- Turned by a shaft, it pushes one end of an ABS tray 5.8 mm toward a seal as the shaft goes through 210 degrees, and must stay there by itself.
- Datum: shaft axis, and the floor of the slot in the tray's end.
- Slot: upright, 22.1 mm wide, 10.5 deep, with round ends 14.5 mm below and 11.8 mm above the axis. The upper end is the stop both ways.
- Shaft: 8 mm, beginning 1 mm from the slot's floor, with a 3 mm cross hole 7.5 mm from that floor.
- A fixed bush begins 14.2 mm from the floor.
- Push 100 N; torque up to 1.5 N m by a rough hand.
- Buffer splashes, no regular greasing; 400 pieces a year.

Running dry in an ABS slot calls for acetal, which slides well and ignores buffer. The cam is milled from bar.

It is a 22 mm disc, 0.1 mm under the slot's width, with its bore 3 mm off centre. Over 105 degrees each way that gives 2 × 3 × sin 105° = 5.8 mm. At the end the disc's top meets the slot's upper end, 15 degrees past dead centre, so the seal's push turns it against the stop and not back.

The thickness is 13 mm: 9.5 mm works in the slot, and the rest reaches to 0.2 mm from the bush. The 8.05 mm bore leaves 4 mm of wall on the thin side.

A 3 mm hole for a cross pin runs right through along the throw, so the pin can be punched out. The inner rim has a 0.5 mm chamfer to lead into the slot.

The part in FreeCAD (millimetres):

```python
"""Cam. Turns about z; its throw points along x.

The inner face lies on z = 0, 1 mm from the slot's floor; z runs outward, toward the bush.
"""

import FreeCAD as App
import Part
from FreeCAD import Vector

PIN_D = 3
THROW = 3
CAM_D = 22
CAM_T = 13
SHAFT_HOLE = 8.05
CHAMFER = 0.5
X = Vector(1, 0, 0)
Z = Vector(0, 0, 1)


def rod(at, along, d, length):
    return Part.makeCylinder(d / 2, length, Vector(*at), along)


p = rod((THROW, 0, 0), Z, CAM_D, CAM_T)
p = p.makeChamfer(CHAMFER, [e for e in p.Edges if e.CenterOfMass.z < 0.01])
p = p.cut(rod((0, 0, -1), Z, SHAFT_HOLE, CAM_T + 2))
p = p.cut(rod((THROW - CAM_D / 2 - 1, 0, CAM_T / 2), X, PIN_D, CAM_D + 2))

result = p
Part.show(result)
```
